The cap closes the top of an oven door and holds the inner glass. The cook removes it, without tools, to take that glass out for cleaning.

Depths are forward from the oven's front frame, heights down from the top of the door's uprights.

- Outer pane: its rear face is at depth 34.
- Inner pane: 4 mm thick and 483 wide, front face at depth 11.5. Soft corner pads add 1.5 mm on each face and fill the last 4 mm up to the cap.
- Two steel uprights, 1.5 mm thick at their outer walls, whose outer faces are 543 mm apart. Windows in these walls can be placed freely, around depth 18.
- 3 mm is free above the uprights.
- Warm air from between the panes must get out at the top.
- The door seal pushes the inner pane forwards with about 21 N, of which the cap takes half.
- Hot, greasy surroundings; 100,000 a year.

One moulding in black PA6-GF30 does it all: cover, glass holder, air outlet and latch. The glass-filled nylon stands the heat and still lets the latches flex.

The top is 2 mm thick, 543 mm long and 29.5 wide. Two ribs beneath, 10 mm deep, form a groove 7 mm wide: the pane's 4 mm and two pads of 1.5. A third rib near the outer glass stiffens the long strip. Twelve slots of 30 x 6 mm let the warm air out.

At each end a leg hangs down inside the upright. It is 1.65 mm thick at the root and 1.8 just above its shoulder, and the shoulder catches in the upright's window 20 mm down. A button on the leg stands 2 mm proud of the steel; pressing both frees the cap. The 6 mm wide button passes through a slot in the upright's outer wall, 7 mm wide and open from the window to the upright's top; without it the cap would go neither in nor out. Blades in the mould reach down through the top to form the shoulders, so the tool needs no side slides.

CAD program (CadQuery, mm):

```python
"""Door cap."""

import math

import cadquery as cq

FRONT = -40
GASKET_D = 10
GASKET_SQUEEZE = 2.5
GLASS = 4
PANE_Y = FRONT + 2
INNER_W = 483
INNER_Y = GASKET_SQUEEZE - GASKET_D
PAD = 1.5
CAP_T, CAP_FRONT, CATCH_DOWN, CATCH_W, CATCH_Y = 2, PANE_Y + GLASS + 0.5, 20, 14, -18
BUTTON_W, BUTTON_OUT = 6, 2
HINGE_X = 258.5
UPRIGHT_W = 26
UPRIGHT_T = 1.5
SIDES = (-1, 1)
CATCH_X = HINGE_X + UPRIGHT_W / 2 - UPRIGHT_T


def catch_windows():
    """The steel that forms the catches' shoulders comes down through these."""
    height = CATCH_DOWN + CAP_T
    grow = 2 * height * math.tan(math.radians(1))
    return (
        cq.Workplane("XY", origin=(CATCH_X + 2.4, CATCH_Y, -CATCH_DOWN))
        .rect(5, CATCH_W + 0.6)
        .workplane(offset=height)
        .rect(5 + grow, CATCH_W + 0.6 + grow)
        .loft(ruled=True)
        .mirror("YZ", (0, 0, 0), union=True)
    )


front, rear = CAP_FRONT, INNER_Y + PAD + CAP_T
cap = (
    cq.Workplane("XY", origin=(0, (front + rear) / 2, 0))
    .rect(2 * (CATCH_X + UPRIGHT_T), rear - front)
    .extrude(CAP_T)
)
# air leaves between the panes
slots = cq.Workplane("XY", origin=(0, front + 10, 0)).rarray(38, 1, 12, 1).slot2D(30, 6).extrude(CAP_T)
cap = cap.cut(slots)

# a stiffening rib, and the groove for the inner pane
ribs = (
    cq.Workplane("XY")
    .pushPoints([(0, y) for y in (front + 2, INNER_Y - GLASS - PAD - 0.9, INNER_Y + PAD + 0.9)])
    .rect(INNER_W, 1.8)
    .extrude(-10, taper=0.6)
)
catches = (
    cq.Workplane("XY")
    .pushPoints([(s * (CATCH_X - 0.4), CATCH_Y) for s in SIDES])
    .rect(3.4, CATCH_W + 0.4)
    .extrude(-CATCH_DOWN - 5, taper=0.6)
)
cap = cap.union(ribs).union(catches)
cap = cap.faces("<Z").edges("<X or >X").chamfer(1.5)

# buttons, proud of the uprights
buttons = (
    cq.Workplane("XY", origin=(0, 0, 1 - CATCH_DOWN))
    .pushPoints([(s * (CATCH_X + (UPRIGHT_T + BUTTON_OUT - 1) / 2), CATCH_Y) for s in SIDES])
    .rect(UPRIGHT_T + BUTTON_OUT + 1, BUTTON_W)
    .extrude(-6, taper=0.6)
)
cap = cap.union(buttons).cut(catch_windows())

result = cap
```
